Please draw the short shaft of an optical encoder. It is turned by a coupling at its front and carries the code disc's hub at its rear.

All stations count from the front face of the first bearing, rearward positive. That bearing is a 6800, 10 mm bore, from 0 to 5. The second is a 688, 8 mm bore, from 9.5 to 14.5. Both are bonded on, and the adhesive wants 0.02 to 0.03 mm of play. The shaft goes in from the front after the bearings are in the housing. The disc's hub, 8 mm bore, is bonded on from 15 to 20.45.

The coupling is 12 mm in diameter. Its tongue is 4 mm wide and fills −5.35 to −0.35. It needs a little end play and presses sideways with about 6 N.

Up to 3,000 rpm, 80 °C, very little torque. Both bearing seats must run true to each other. 4,000 a year.

Since the shaft enters from the front through both bearings, its diameters step down toward the rear: 12, 10 and 8 mm.

The 12 mm head is 5 mm long and has a slot 4 mm wide and 5 mm deep for the tongue, which leaves 0.35 mm of end play. Its rear face stops against the first bearing. The step from 10 to 8 mm lies at the front face of the second. Both journals are 0.025 mm under the bearings' bores, as the adhesive asks. The rear journal runs on to 20.45 and carries the disc's hub flush to its end.

Loads are tiny, so true running decides the process. Both journals are turned from bar in one chucking, and the slot is milled afterwards. Stainless 303 cuts freely and does not rust, so no coating eats into the bonding play. Small chamfers lead the shaft into the bearings.

The part in CadQuery (millimetres):

```python
"""Encoder shaft. z runs rearward from the head's front face, so the first bearing's front face is at z = 5.

Names that end in _AT are stations in the whole motor, where that bearing face is at 139.
"""

import cadquery as cq

LEAD_IN = 0.5
FRAME_AT, FRAME_L = 16, 76
BOND_LINE = 0.05
INPUT_BEARING, INPUT_BEARING_AT = (10, 19, 5, 12.9), 139  # 6800, at the encoder's coupling
ENCODER_BEARING, ENCODER_BEARING_AT = (8, 16, 5, 10.6), 148.5  # 688, under the code disc
BOND_PLAY = 0.025
REAR_AT = FRAME_AT + FRAME_L
DRUM_L = 38
TAIL_D = 12
TAIL_END_AT = 131
TONGUE_W = 4
TONGUE_H = 5
COUPLING_T = 2.3
COUPLING_PLAY = 0.35
ENCODER_AT = REAR_AT + DRUM_L
LEG_H = 21
ENCODER_T = 4
SENSOR_PAD_H = 0.8
SENSOR_T = 1
SENSOR_CHIP_H = 0.9
SENSOR_AT = ENCODER_AT + LEG_H + ENCODER_T + SENSOR_PAD_H
READ_GAP = 0.3
CODE_DISC_AT = SENSOR_AT + SENSOR_T + SENSOR_CHIP_H + READ_GAP
CODE_HUB_TOP = 1.5
CODE_HUB_SET = 0.5
ENCODER_SHAFT_AT = TAIL_END_AT + COUPLING_T + 2 * COUPLING_PLAY


def half_section(points):
    return cq.Workplane("XZ").polyline([(d / 2, z) for d, z in points]).close()


def shaft_step(d, z, way):
    """A chamfered start of a seat; way is +1 if the seat runs on to the rear."""
    return [(d - 2 * LEAD_IN, z), (d, z + way * LEAD_IN)]


INPUT_JOURNAL, ENCODER_COLLAR = INPUT_BEARING[0] - BOND_PLAY, INPUT_BEARING_AT - ENCODER_SHAFT_AT
ENCODER_JOURNAL, ENCODER_SHOULDER = ENCODER_BEARING[0] - BOND_PLAY, ENCODER_BEARING_AT - ENCODER_SHAFT_AT
CODE_HUB_AT = ENCODER_BEARING_AT + ENCODER_BEARING[2] + CODE_HUB_SET
CODE_HUB_SEAT = CODE_DISC_AT - BOND_LINE - CODE_HUB_AT
CODE_HUB_L = CODE_HUB_SEAT + CODE_HUB_TOP
ENCODER_SHAFT_L = CODE_HUB_AT + CODE_HUB_L - ENCODER_SHAFT_AT
ENCODER_SHAFT = [*shaft_step(ENCODER_JOURNAL, ENCODER_SHAFT_L, -1), (ENCODER_JOURNAL, ENCODER_SHOULDER), (INPUT_JOURNAL - LEAD_IN, ENCODER_SHOULDER),
                 (INPUT_JOURNAL, ENCODER_SHOULDER - LEAD_IN / 2), (INPUT_JOURNAL, ENCODER_COLLAR), (TAIL_D, ENCODER_COLLAR), (TAIL_D, 0)]

shaft = (
    half_section([(0, ENCODER_SHAFT_L), *ENCODER_SHAFT, (0, 0)])
    .revolve(360, (0, 0, 0), (0, 1, 0))
    .cut(cq.Workplane("XY").box(TONGUE_W, 2 * TAIL_D, 2 * TONGUE_H))
)

result = shaft
```
